- Upper member of a desk lid's frame. When the lid is lowered it becomes the front edge that people lean on. Datum: middle of the rail's free edge.
- The lid is 750 mm wide and 24 thick. Its side members are 63 wide, with round-edged tenons 42 x 9 x 30 long at mid-thickness, centred 344 either side.
- A loose panel enters the inner edge 9.5 mm with a 6 mm tongue at mid-thickness.
- A lock goes in the inside face at the middle: body 28 wide, 35 high, 11 deep; plate 60 wide, 1.5 thick; key axis 21 from the free edge. The bolt leaves through that edge. Two 3.5 x 16 screws sit 25 either side.
- The key comes through from the outside face, where a brass liner 2 mm thick and 10 wide surrounds it.
- Load: up to 125 N at the middle, square to the face, with supports under the side members.
- 120 a year, for heated rooms.

The lock takes its wood exactly where the rail bends most, so that section sets the width. I choose teak, 60 mm wide. Between the lock recess and the panel groove a strip 14.8 mm wide keeps the full 24 mm thickness. Taken alone, it sees 125 x 688 / 4 = 21,500 Nmm over 14.8 x 24² / 6 = 1,421 mm³, or 15 MPa. Teak breaks at about 90.

The rail runs the full 750 mm and the side members butt against it, so no end grain shows along the front edge. Mortises are 31 deep and round-ended, at mid-thickness; the panel groove is 6.2 wide and 10 deep.

The lock recess is stepped, 1.5 and 11 mm deep, and open at the free edge for the bolt. A round-ended slot lets the key through, with a 2 mm seat for the liner outside. The long arrises of the free edge are rounded to 1.5 mm for the forearm.

The part in CadQuery (millimetres):

```python
"""Lid top rail. The free edge lies at y = 0, the outside face at z = 0 and the inside face at z = -24; the brief's datum is at (0, 0, -12)."""

import cadquery as cq

WIDTH = 796
EASE_R = 1.5
FIT = 0.2
TENON = 9
GROOVE = 10
PANEL_T = 6
SHOULDER = 10
INNER_SHOULDER = 11
FRAME_TENON = 30
SCREW_L = 16
PILOT = 2.5
SIDE_T = 20
SIDE_IN = 2
DESK_W = WIDTH - 2 * (SIDE_IN + SIDE_T)
LID_W = DESK_W - 2
LID_T = 24
LID_RAIL = 60
LID_STILE = 63
BACKSET, LOCK_H, LOCK_W, LOCK_T, LOCK_R = 21, 35, 28, 11, 4
PLATE_W = 60
PLATE_T = 1.5
LOCK_SCREW_X = 25
LINER_W, LINER_WAIST, LINER_DROP, LINER_T = 10, 6, 12, 2
KEYHOLE_D = 6
KEYHOLE_DROP = 10
RIGHT = (1, 0, 0)
FRONT = (0, -1, 0)
UP = (0, 0, 1)
SIDES = (-1, 1)


def slot(at, out, along, length, depth, width):
    """A routed slot whose round ends lie beyond the length of what goes in."""
    return cq.Workplane(cq.Plane(at, along, out)).slot2D(length + width, width).extrude(-depth)


def mortise(at, out, along, width, length, thick=TENON):
    """Fits a tenon of these sizes all round."""
    return slot(at, out, along, width - thick, length + 1, thick + FIT)


def lock_recess(width, depth, play=0):
    return (
        cq.Workplane("XY", origin=(0, BACKSET - LOCK_H - play, 0))
        .box(width + 2 * play, LOCK_H + play, depth, centered=(True, False, False))
        .edges("|Z").edges("<Y").fillet(LOCK_R + play)
    )


def keyhole_shape(d, waist, foot, drop, depth):
    flare = (
        cq.Workplane("XY")
        .polyline([(-waist / 2, 0), (-foot / 2, -drop), (foot / 2, -drop), (waist / 2, 0)])
        .close()
        .extrude(-depth)
    )
    return cq.Workplane("XY").circle(d / 2).extrude(-depth).union(flare)


def liner_seat(play=0):
    return (
        keyhole_shape(LINER_W + 2 * play, LINER_WAIST + 2 * play, LINER_W + 2 * play, LINER_DROP + play, LINER_T)
        .edges("|Z").edges("<Y").fillet(1.5 + play)
    )


def lock_seat(body, x, y, back, front):
    """Recesses for a lock whose bolt points to +y, its keyhole and the liner's seat."""
    for width, depth in ((PLATE_W, PLATE_T), (LOCK_W, LOCK_T)):
        body = body.cut(lock_recess(width, depth, FIT).translate((x, y, back)))
    pilots = (
        cq.Workplane("XY", origin=(x, y, back))
        .pushPoints([(s * LOCK_SCREW_X, 0) for s in SIDES])
        .circle(PILOT / 2)
        .extrude(SCREW_L + 0.5)
    )
    way = KEYHOLE_DROP - KEYHOLE_D / 2
    return (
        body.cut(pilots)
        .cut(liner_seat(FIT / 2).translate((x, y, front)))
        .cut(slot((x, y - way / 2, front), UP, FRONT, way, front - back, KEYHOLE_D))
    )


def mortised_blank(length, width, thick, other):
    body = (
        cq.Workplane("XY")
        .box(length, width, thick)
        .translate((0, -width / 2, -thick / 2))
        .edges("|X and >Y")
        .fillet(EASE_R)
    )
    body = body.cut(slot((0, -width, -thick / 2), FRONT, RIGHT, length - 2 * (other - GROOVE), GROOVE, PANEL_T + FIT))
    for s in SIDES:
        x = s * (length - other - SHOULDER + INNER_SHOULDER) / 2
        body = body.cut(
            mortise((x, -width, -thick / 2), FRONT, RIGHT, other - SHOULDER - INNER_SHOULDER, FRAME_TENON)
        )
    return body


rail = mortised_blank(LID_W, LID_RAIL, LID_T, LID_STILE)
rail = lock_seat(rail, 0, -BACKSET, -LID_T, 0)

result = rail
```
